- Rotor shaft of a servomotor, 3,000 a year: 6000 rpm, 0.8 N·m peak, 76 N across the pinion at z = 4.
- Heights in mm from the pinion's free face:
  - pinion, bore 8, z 2.5–10.5, 2 mm key, drawn on by an M3 screw whose washer seats at 2.5
  - seal sleeve, bore 8, to 18.5
  - front bearing, bore 8, to 25.5, which needs a shoulder behind
  - fixed brake magnet, bore 10.6, z 26–43
  - brake hub, bore 10, z 46–52.5, 2 mm key, bonded
  - two magnet rings, bore 14, z 56–98, with a 2.5 mm ring at each end, all bonded
  - rear bearing, bore 6, z 111–116
  - resolver rotor, bore 6, to 133, held by an M5 × 0.5 nut 2.5 high
- A cover lies at 136.5.
- The rotor clears its stator by only 0.275 mm.

With 0.275 mm of running clearance, every seat must share one axis. So I turn the shaft from 42CrMo4, temper it and grind all seats between its own centres. Undercuts at both bearing shoulders and at the collar's back let the wheel run out. The collar's front has none: there the wheel leaves a corner radius, which must stay under 0.5 mm to clear the chamfer in the brake hub's bore.

It is 133 mm long, from z = 2.8 to 135.8. The front end stops 0.3 mm short of the washer's seat, so the screw clamps the pinion and not the shaft.

Diameters step up from both ends to a 16 mm collar, 1 mm thick. The brake hub stops against its front, the magnet row against its back. The bearing seats are 5 µm over 8 and 6 mm. The magnet seat is 13.92 mm, which leaves 0.08 mm for adhesive. The 9.97 mm neck clears the brake magnet by 0.3 mm.

The worst bending is at the 7.7 mm undercut under the back of the front bearing: about 1,320 N·mm, or 30 MPa. Both key seats are 1.2 mm deep and in line.

The part in build123d (millimetres):

```python
"""Shaft."""

import math
from build123d import *

LEAD_IN = 0.3
G6 = 0.01
K5 = 0.005
FRONT_BEARING = (8, 22, 7, 12.5)  # 608 with C4 clearance for its two tight fits: bore, outside, width, inner ring
REAR_BEARING = (6, 15, 5, 8.9)  # 696 with C3 clearance for its tight inner ring
Z_FRONT_BEARING, Z_REAR_BEARING = 18.5, 111
Z_SHOULDER = Z_FRONT_BEARING + FRONT_BEARING[2]
END_SCREW = 3
END_PITCH = 0.5
KEY_W = 2
KEY_L = 6
KEY_SEAT = 1.2
HUB_BORE = 10
HUB_L = 6.5
Z_STACK, SHEETS, SHEET_T = 56, 84, 0.5
STACK_L = SHEETS * SHEET_T
Z_STACK_END = Z_STACK + STACK_L
CORE_D, MAGNET_BOND, BOND = 14, 0.08, 0.03  # glue gaps on the diameter
RING_T = 2.5
Z_SHAFT = 2.8
Z_COLLAR = Z_STACK - 3.5
Z_CORE_END = Z_STACK_END + 4
Z_JOURNAL_END = 131.5
Z_SHAFT_END = 135.8
Z_JOURNAL = Z_REAR_BEARING + REAR_BEARING[2]
COLLAR_D, REAR_NECK_D, JOURNAL_D = 16, 8, 6
NUT_THREAD = 5
RUN_OUT_D = 4.2
UNDERCUT_W, UNDERCUT = 1, 0.15
END_TAP_L, END_DRILL_L, CENTRE_D = 8.5, 10.5, 3.8
Z_HUB = Z_COLLAR - HUB_L
Z_KEYS = (6.8, Z_HUB + HUB_L / 2)


def broken(points):
    """A contour of (radius, z) with the corners chamfered that carry a third number."""
    out = []
    for before, p, after in zip(points[-1:] + points[:-1], points, points[1:] + points[:1]):
        if len(p) == 2:
            out.append(p)
            continue
        for q in (before, after):
            part = p[2] / math.dist(p[:2], q[:2])
            out.append((p[0] + (q[0] - p[0]) * part, p[1] + (q[1] - p[1]) * part))
    return out


def half_section(outside, inside=None):
    """The sketch to revolve: both contours run from the lower end to the upper."""
    inside = inside or [(0, outside[0][1]), (0, outside[-1][1])]
    with BuildSketch(Plane.XZ) as section:
        Polygon(*broken(outside + inside[::-1]), align=None)
    return section.sketch


OUTPUT_D = FRONT_BEARING[0] - 0.01  # 8 h6
SHAFT_STEPS = [  # diameter, from, to: heights as in the product
    (OUTPUT_D, Z_SHAFT, Z_FRONT_BEARING), (FRONT_BEARING[0] + K5, Z_FRONT_BEARING, Z_SHOULDER), (HUB_BORE - BOND, Z_SHOULDER, Z_COLLAR),
    (COLLAR_D, Z_COLLAR, Z_STACK - RING_T), (CORE_D - MAGNET_BOND, Z_STACK - RING_T, Z_CORE_END), (REAR_NECK_D, Z_CORE_END, Z_REAR_BEARING),
    (REAR_BEARING[0] + K5, Z_REAR_BEARING, Z_JOURNAL), (JOURNAL_D - G6, Z_JOURNAL, Z_JOURNAL_END), (NUT_THREAD, Z_JOURNAL_END, Z_SHAFT_END)]
SHAFT_UNDERCUTS = [  # diameter at the bottom, and where it begins
    (FRONT_BEARING[0] - 2 * UNDERCUT, Z_SHOULDER - UNDERCUT_W), (CORE_D - 2 * UNDERCUT, Z_STACK - RING_T), (REAR_BEARING[0] - 2 * UNDERCUT, Z_REAR_BEARING), (RUN_OUT_D, Z_JOURNAL_END)]
KEY_SEATS = [(FRONT_BEARING[0] / 2 - KEY_SEAT, Z_KEYS[0]), (HUB_BORE / 2 - KEY_SEAT, Z_KEYS[1])]
END_CENTRE_D = 2


def shaft_contour(steps=SHAFT_STEPS):
    """Each step that stands well above its neighbour has a lead-in on that side."""
    contour, sizes = [], [0, *(s[0] for s in steps), 0]
    for k, (d, start, end) in enumerate(steps):
        for z, beside in ((start, sizes[k]), (end, sizes[k + 2])):
            contour.append((d / 2, z, LEAD_IN) if d - beside > 0.9 else (d / 2, z))
    return contour


slope = math.tan(math.radians(30))
core = (END_SCREW - END_PITCH) / 2
inside = [(CENTRE_D / 2, Z_SHAFT), (END_SCREW / 2, Z_SHAFT + (CENTRE_D - END_SCREW) / 2 / slope), (END_SCREW / 2, Z_SHAFT + END_TAP_L), (core, Z_SHAFT + END_TAP_L),
          (core, Z_SHAFT + END_DRILL_L), (0, Z_SHAFT + END_DRILL_L + 0.6 * core), (0, Z_SHAFT_END - END_CENTRE_D / 2 / slope), (END_CENTRE_D / 2, Z_SHAFT_END)]
with BuildPart() as shaft:
    revolve(half_section(shaft_contour(), inside), Axis.Z)
    for d, z in SHAFT_UNDERCUTS:
        with BuildSketch(Plane.XY.offset(z)):
            Circle(d / 2 + 0.5)
            Circle(d / 2, mode=Mode.SUBTRACT)
        extrude(amount=UNDERCUT_W, mode=Mode.SUBTRACT)
    for floor, z in KEY_SEATS:
        with BuildSketch(Plane.YZ.offset(floor)):
            with Locations((0, z)):
                SlotOverall(KEY_L, KEY_W, rotation=90)
        extrude(amount=KEY_W, mode=Mode.SUBTRACT)

result = shaft.part
```
